The tail of a flooded survey vehicle is heavy and needs lift close to where it tapers. One block is to fill the space round the tail's four beams.

Datum: the hull's axis, and the face of the foam block that follows aft.

- Beams: four at right angles, 80 mm wide, outer faces 120 mm from the axis. Hoses and cables run between them. Their aft ends are free until the tail is bolted on.
- Skin: inside radius 258.8 mm at the datum face, 280 mm at 50 mm ahead of it.
- Steering rods and their coupling nuts pass outside, no nearer than 265 mm to the axis.
- A junction box ends 58 mm ahead of the datum face.
- Depth 300 m, 3 MPa all round, for years.
- Lift wanted: at least 5 kg in sea water.
- 6 a year.

Lift at 3 MPa needs closed-cell subsea foam, here of 250 kg/m³. Because the beams' ends are free during assembly, the block can be one closed ring pushed on from behind.

Its outside is a plain cylinder of 258 mm radius, sized for the narrow end of the taper. A cone would gain a little volume but needs a second set-up. A plain outline is routed in one pass, and it leaves 7 mm to the steering rods' couplings.

The bore is a 240.3 mm square that sits on the beams' outer faces with 0.15 mm each side, enough for glue. Its corners have a 78 mm radius. That leaves flats 84 mm long for the 80 mm beams and fills the corners between them with foam.

At 50 mm thick it clears the junction box by 8 mm. The volume is 7.8 litres, and 7.8 × 0.775 = 6 kg of lift.

The model, in build123d:

```python
"""Fore collar foam."""

import math
from build123d import *

BAR_W = 80
BAR_T = 20
BAR_R = 100
FORE_COLLAR = (258, 50)
ACTUATOR_R = BAR_R + BAR_T
SINK_D = 13.44  # ISO 10642 M6
UNDER = (Align.CENTER, Align.CENTER, Align.MAX)


def tan(angle):
    return math.tan(math.radians(angle))


def up(z):
    return Pos(0, 0, z)


def lifted(places, z):
    return [place * up(z) for place in places]


def slot_cutter(holes):
    with BuildPart() as cutter:
        with BuildSketch():
            SlotCenterToCenter(holes.length, holes.d)
        extrude(amount=-holes.depth - 3)
        if holes.kind == "slot":
            for z, width in ((0, SINK_D + 2), ((holes.d - SINK_D) / 2 - 1, holes.d)):
                with BuildSketch(Plane.XY.offset(z)):
                    SlotCenterToCenter(holes.length, width)
            loft(ruled=True)
    return cutter.part


def cut_holes(*sets):
    for holes in sets:
        cutter = slot_cutter(holes) if holes.length else None
        with Locations(lifted(holes.places, 1)):
            if cutter:
                add(cutter, mode=Mode.SUBTRACT)
                continue
            Cylinder(holes.d / 2, holes.depth + 1, align=UNDER, mode=Mode.SUBTRACT)
            if holes.kind == "tap":
                Cylinder(holes.core / 2, holes.core_depth + 1, align=UNDER, mode=Mode.SUBTRACT)
            if holes.kind == "point":
                with Locations(up(-holes.depth - 1)):
                    Cone(0, holes.d / 2, holes.d / 2 / tan(59), align=UNDER, mode=Mode.SUBTRACT)
            if holes.kind == "sink":
                Cone(holes.d / 2 - 0.5, SINK_D / 2 + 1, (SINK_D - holes.d) / 2 + 1.5, align=UNDER, mode=Mode.SUBTRACT)


def plate(outline, thickness, *holes, both=False):
    with BuildPart() as piece:
        extrude(outline, thickness / 2 if both else thickness, dir=(0, 0, 1), both=both)
        cut_holes(*holes)
    return piece.part


def collar_foam_bore():
    with BuildSketch() as bore:
        RectangleRounded(2 * ACTUATOR_R + 0.3, 2 * ACTUATOR_R + 0.3, ACTUATOR_R - BAR_W / 2 - 2)
    return bore.sketch


def fore_collar_outline():
    with BuildSketch() as foam:
        Circle(FORE_COLLAR[0])
        add(collar_foam_bore(), mode=Mode.SUBTRACT)
    return foam.sketch


result = plate(fore_collar_outline(), FORE_COLLAR[1])
```
